One part, used at both ends of a 5 mm lock shaft: above, it joins the shaft to a servo's horn; below, to a locking cam. With two per product we need 40 a year.

Datum: the face that meets horn or cam. The horn is 20 mm across, with M3 threads on a 14 mm circle, 3 mm deep and 90 degrees apart. The cam offers two M3 threads on the same circle, opposite each other. The shaft has a flat near each end, 2 mm from its axis and 7 mm long, centred 10 mm from the datum.

At the cam a circuit board lies 14.9 mm from the datum; at the horn there is 19 mm. The upper hub is screwed to the horn first, and then goes with the servo down through a 20.6 mm hole in the servo's printed seat.

The servo is rated at 0.9 N m and stalls at 2.9. It works indoors, and must come apart for service.

The hub is a flange for the screws and a boss for the shaft, turned from aluminium 6061. Face and bore are cut in one chucking, so the shaft stands square to horn and cam.

The flange is 20.5 mm across and 3 mm thick, so M3 × 6 screws engage by 3 mm. From there it tapers to 9 mm. Two 6 mm counterbores cut into the cone for the screw heads and leave 1.5 mm of metal to the bore. In the hole of the seat the flange has only 0.05 mm all round, and a printed hole is easily 0.2 mm too small: as drawn, it may jam. It must be turned to 20 mm, like the horn. That leaves 0.3 mm all round, and the screw heads, 19.5 mm across the pair, still lie on it. The length of 14 mm stays 0.9 mm under the board.

An M3 set screw, 10 mm from the face and a quarter turn from the flange screws, bears on the shaft's flat. It is the weak link. With a 2 mm wide tip, the lever is 1 mm at most: 0.9 N m presses with 900 N or more. That needs a test, and a torque limit must keep the servo from stalling.

The part in build123d (millimetres):

```python
"""Flange hub. Joins the lock shaft to the servo's horn, and a second one to the cam; the flange's face is z = 0."""

import math
from build123d import *

BREAK = 0.3
M3_FREE = 3.4
SHAFT_D = 5
HORN_CIRCLE = 14
CONE_H, CONE_D, CONE_FLANGE_D, CONE_FLANGE, CONE_SCREW, CONE_COUNTERBORE = 14, 9, 20.5, 3, 10, 6
UP = (Align.CENTER, Align.CENTER, Align.MIN)
ALONG_U = Rot(0, 90, 0)


def turned(angle, u, v):
    c, s = math.cos(math.radians(angle)), math.sin(math.radians(angle))
    return (u * c - v * s, u * s + v * c)


def outline(points, plane=Plane.XY):
    """A polygon on a plane, facing the way the plane does."""
    area = sum(a[0] * b[1] - b[0] * a[1] for a, b in zip(points, [*points[1:], points[0]]))
    with BuildSketch(plane) as sketch:
        Polygon(*(points if area > 0 else points[::-1]), align=None)
    return sketch.sketch


def spin(profile, mode=Mode.ADD):
    """Revolves (radius, z) points about z."""
    revolve(outline(profile, Plane.XZ), Axis.Z, mode=mode)


def bore(places, d, depth, align=UP):
    with Locations(*places):
        Cylinder(d / 2, depth, align=align, mode=Mode.SUBTRACT)


def star(radii, angles):
    return [turned(a, r, 0) for a in angles for r in radii]


CONE_SCREWS = star([HORN_CIRCLE / 2], (90, 270))

hole, rim = SHAFT_D / 2, CONE_FLANGE_D / 2
with BuildPart() as part:
    spin([(hole + BREAK, 0), (rim - BREAK, 0), (rim, BREAK), (rim, CONE_FLANGE), (CONE_D / 2, CONE_H), (hole + BREAK, CONE_H), (hole, CONE_H - BREAK), (hole, BREAK)])
    bore(CONE_SCREWS, M3_FREE, CONE_H)
    bore([(*p, CONE_FLANGE) for p in CONE_SCREWS], CONE_COUNTERBORE, CONE_H)
    bore([Pos(0, 0, CONE_SCREW) * ALONG_U], 3, rim)  # tapped M3

result = part.part
```
